Needed: a rear lid for a small tilting camera, 2,000 a year. It closes the case, holds the sensor board down, and takes the two screws that lock the tilt.

Measured from the crossing of the tilt axis and lens axis, in mm, with y up and z toward the lens:
- The case's rear edge is at z = -5, 26 square with 3.2 corners.
- The board's rear face is at z = -3.6. Four 1.6 mm screws pass through lid and board at x and y = ±9.5.
- A cable socket, 5 wide and 2.9 tall, sticks out to the rear at (2.5, 9).
- Side plates stand 28 apart. An M2 lock screw comes through each at y = 3.7, z = -8.4, into a brass insert 3 across and 4 long.
- Everything must swing within 14.6 of the tilt axis.
- It gets crash knocks and dust.

Three jobs in one light piece make this a moulding, and ABS holds heat-set inserts well.

The lid is a 26 mm square plate, 1.3 mm thick, with the case's own corner radius. Four posts, 1.4 mm tall, fill the gap to the board, so the same screws close the case and clamp the board. Their 1.8 mm holes let the screws pass freely.

The lock screws lie behind the lid, so two lugs stand out to the rear. They reach x = ±14, where the side plates clamp on them directly. Each is 6 mm wide at its root, which leaves up to 1.6 mm of plastic beside the 2.7 mm insert hole, and the sides taper for the mould. The lug holes are drilled afterwards; that avoids side cores. They are 2.7 mm, 0.3 mm smaller than the insert. A 3 mm hole, the insert's own size, would leave its knurls no plastic to melt into: it would turn or pull out, and the tilt would not lock.

The socket's opening is 5.6 × 3.5 mm, 0.3 mm clear all round. The lid's edge is 14.4 mm from the tilt axis, just inside the limit.

The part in CadQuery (millimetres):

```python
"""Camera back. The lid, with posts that press the sensor board and a lug for each lock screw."""

from math import cos, radians, sin, tan
import cadquery as cq

CAM_W = 28
LOCK_R = 9.2
LOCK_ANGLE = 24
CASE_W = 26
CASE_WALL = 1.3
CASE_CORNER = 3.2
CASE_BACK = -5
CASE_SCREWS = 9.5
CASE_LUG_W = 6
INSERT_D, INSERT_L = 3, 4  # brass, M2
INSERT_HOLE = INSERT_D - 0.3  # leaves plastic for the knurls to melt into
CASE_LUG_IN = CAM_W / 2 - INSERT_L
SENSOR_Z = -3.6
CAM_SOCKET_AT = (2.5, 9)
DRAFT = 1
SOCKET_H = 2.9


def pairs(points):
    return [(side * x, y) for x, y in points for side in (1, -1)]


def polar(r, angle):
    return r * cos(radians(angle)), r * sin(radians(angle))


LOCK_Y, LOCK_Z = polar(LOCK_R, LOCK_ANGLE)[1], -polar(LOCK_R, LOCK_ANGLE)[0]
threaded = True

outer = CASE_BACK - CASE_WALL
screws = pairs([(CASE_SCREWS, CASE_SCREWS), (CASE_SCREWS, -CASE_SCREWS)])
lug, lean = CASE_LUG_W / 2, 6 * tan(radians(DRAFT))
lug_ends = (
    cq.Workplane("XY", origin=(0, 0, CASE_BACK))
    .pushPoints(pairs([(CASE_LUG_IN + INSERT_L / 2, LOCK_Y)]))
    .rect(INSERT_L, 2 * CASE_LUG_W)
    .extrude(LOCK_Z - CASE_BACK - CASE_LUG_W, taper=0.6 * DRAFT)
)
lugs = (
    cq.Workplane("YZ")
    .polyline([
        (LOCK_Y - lug, CASE_BACK),
        (LOCK_Y - lug + lean, LOCK_Z - lug),
        (LOCK_Y + lug - lean, LOCK_Z - lug),
        (LOCK_Y + lug, CASE_BACK),
    ])
    .close()
    .extrude(CAM_W / 2, both=True)
    .faces("<Z")
    .edges("|X")
    .fillet(2.7)
    .intersect(lug_ends)
)
posts = (
    cq.Workplane("XY", origin=(0, 0, CASE_BACK))
    .pushPoints(screws)
    .circle(1.8)
    .extrude(SENSOR_Z - CASE_BACK)
)
back = (
    cq.Workplane("XY", origin=(0, 0, outer))
    .rect(CASE_W, CASE_W)
    .extrude(CASE_WALL)
    .edges("|Z")
    .fillet(CASE_CORNER)
    .pushPoints([CAM_SOCKET_AT])
    .rect(5.6, SOCKET_H + 0.6)
    .cutThruAll()
    .union(posts)
    .union(lugs)
    .pushPoints(screws)
    .circle(0.9)
    .cutThruAll()
)
if threaded:
    back = back.cut(
        cq.Workplane("YZ")
        .center(LOCK_Y, LOCK_Z)
        .circle(INSERT_HOLE / 2)
        .extrude(CAM_W / 2, both=True)
    )

result = back
```
